- Weather cover for the body of a spraying drone. Datum: body centre at arm-axis height; x right as seen from the nose, y aft, z up, in mm.
- Covers two plates between z = -24 and 24, reaching x = ±173, y = -185 and 222.
- Electronics rise to z = 51; an antenna at (0, 170), 60 across, rises to 61.
- Six arms leave at z = 0 through rubber collars 46 across and 12 long, centred at (±188, 0) and (±157, ±162). Corner arms run 66.5° from x.
- Fixing faces, leaning inward 3° upward, have M3 threads at z = 0: (±166.7, ±105.8), facing 23.5° off x towards the waist, and (±40, 224.4), facing aft.
- An 83 mm filler cap, its top centred at (0, -229, -76) and tilted 28° forward, must lift 40 along its axis.
- Comes off for service with the arms in place.
- Sun, rain, chemicals. 200 a year.

A large, light shell at 200 a year suits vacuum forming: one raised tool, then a router trim and a drilling jig. ASA stands sunlight. The wall is 1.5 mm.

The skirt leans 3°, which frees it from the tool and lets it lie flat on the fixing faces. The convex edges are rounded to 8 mm outside, so the sheet is not thinned over sharp corners. The shell measures about 385 x 455 mm and tops out 90 mm above the arm axis, clear of the antenna.

The arm openings are round at the top to fit the 46 mm collars and open at the bottom. The canopy therefore lifts straight off with the arms in place. The rim hangs 27 mm below the axis, 3 mm past the lower plate, so rain drips off outside the body. At the nose it rises to 4 mm above the axis and clears the filler cap's path. Six 3.4 mm holes take the M3 screws.

CAD program (build123d, mm):

```python
"""Canopy. Here z is measured from the ground: the arm axes, z = 0 in the brief, lie at z = 355."""

import functools
import math
from build123d import *

ARMS = range(6)
CORNER_ARMS = (1, 2, 4, 5)
ROTOR_RADIUS, ARM_Z = 700, 355
CORNER_ANGLE = 66.5
HEADINGS = [0, CORNER_ANGLE, 180 - CORNER_ANGLE, 180, 180 + CORNER_ANGLE, 360 - CORNER_ANGLE]
SIDE_REACH, CORNER_REACH = 300, 272  # from the fold to the rotor
REACHES = [SIDE_REACH, CORNER_REACH, CORNER_REACH] * 2
CLEAR = {3: 3.4, 4: 4.5, 5: 5.5, 6: 6.6}
CANOPY_FACE, CANOPY_ROUND, CANOPY_WALL, CANOPY_DRAFT = -210, 8, 1.5, 3
CANOPY_FOOT, CANOPY_RIM, NOSE_RISE = 315, 328, ((-178, 328), (-229, 360))
FLANK_Y, TAIL_Y = 27, 220
LEAN = math.tan(math.radians(CANOPY_DRAFT))
BOSS = [(-5.5, 21, CANOPY_FOOT), (-8.5, 18, 369), (-9, 9, 378)]  # from the canopy's face, about the arm
FLANK = [(x, FLANK_Y - (z - CANOPY_FOOT) * LEAN, z) for x, z in ((-24, CANOPY_FOOT), (-27, 381), (-128, CANOPY_FOOT), (-128, 388))]
NOSE = [(34, -222, CANOPY_FOOT), (32, -217, 398), (106, -74, 415)]
TAIL = [(60, TAIL_Y - (z - CANOPY_FOOT) * LEAN, z) for z in (CANOPY_FOOT, 386)] + [(94, 120, 396)]
SHOULDER = [(184.5, 23, CANOPY_FOOT), (181.5, 19, 369), (181, 9, 378), (138, 58, CANOPY_FOOT), (133, 54, 397), (108, 52, 413)]
CABIN = [(120, -90, CANOPY_FOOT), (120, 90, CANOPY_FOOT), (26, -208, CANOPY_FOOT), (24, -203, 402), (84, 205, CANOPY_FOOT), (80, 201, 380), (68, 199, 413),
         (100, -66, 419), (94, 90, 419), (46, -60, 427), (40, 40, 435), (40, 100, 437), (36, 156, 433)]
POST_AT = -260
TAIL_POST_X = 40
COLLAR_D = 46
NOTCH_DEPTH = 14


def polar(radius, angle):
    return radius * math.cos(math.radians(angle)), radius * math.sin(math.radians(angle))


def spot(at, *point):
    """A point of the frame `at`, in the frame outside it."""
    return tuple((at * Pos(*point)).position)


def both_x(points):
    return [(s * p[0], *p[1:]) for p in points for s in (1, -1)]


def both_y(points):
    return [(p[0], s * p[1], *p[2:]) for p in points for s in (1, -1)]


MOTORS = [Pos(*polar(ROTOR_RADIUS, 60 * k), ARM_Z) * Rot(0, 0, HEADINGS[k]) for k in ARMS]
FOLDS = [MOTORS[k] * Pos(-REACHES[k], 0, 0) for k in ARMS]
AXES = [at * Rot(0, 90, 0) for at in FOLDS]  # z along the arm, -x up
OUTSIDE = {1: -1, 2: 1, 4: -1, 5: 1}  # the side of each corner arm that faces the waist
SKIN = (CANOPY_ROUND - CANOPY_WALL) / math.cos(math.radians(CANOPY_DRAFT)) - (ARM_Z - CANOPY_FOOT) * LEAN
POSTS = [FOLDS[k] * Pos(POST_AT, OUTSIDE[k] * (FLANK_Y + SKIN), 0) * Rot(0, 0, 90 * OUTSIDE[k]) for k in CORNER_ARMS] + [
    Pos(x, TAIL_Y + SKIN, ARM_Z) * Rot(0, 0, 90) for x in (TAIL_POST_X, -TAIL_POST_X)]
CANOPY_SCREWS = [at * Rot(0, 90 - CANOPY_DRAFT, 0) * Pos(0, 0, CANOPY_WALL) for at in POSTS]


def rounded(corners, radius):
    """The convex body on these corners, grown all round by the radius."""
    return offset(ConvexPolyhedron(corners, mode=Mode.PRIVATE), radius, kind=Kind.ARC, mode=Mode.PRIVATE).solid()


@functools.cache
def canopy_form(radius):
    def deck(k, more):
        return rounded(both_x([spot(FOLDS[k], CANOPY_FACE + x, y, z - ARM_Z) for x, y, z in both_y(BOSS) + FLANK] + more), radius)

    return rounded(both_x(CABIN), radius) + rounded(both_x(both_y(SHOULDER)), radius) + deck(5, NOSE) + deck(2, TAIL)


(y0, z0), (y1, z1) = NOSE_RISE
with BuildPart() as part:
    add(canopy_form(CANOPY_ROUND))
    add(canopy_form(CANOPY_ROUND - CANOPY_WALL), mode=Mode.SUBTRACT)
    with BuildSketch(Plane.YZ):
        Polygon((2 * y1 - y0, 0), (300, 0), (300, CANOPY_RIM), (y0, z0), (2 * y1 - y0, 2 * z1 - z0), align=None)
    extrude(amount=300, both=True, mode=Mode.SUBTRACT)
    with BuildSketch(*[Plane(at * Pos(0, 0, CANOPY_FACE - NOTCH_DEPTH)) for at in AXES]):
        Circle(COLLAR_D / 2)
        Rectangle(COLLAR_D, COLLAR_D, align=(Align.MIN, Align.CENTER))
    extrude(amount=2 * NOTCH_DEPTH, mode=Mode.SUBTRACT)
    with Locations(*CANOPY_SCREWS):
        Cylinder(CLEAR[3] / 2, 4 * CANOPY_WALL, mode=Mode.SUBTRACT)

result = part.part
```
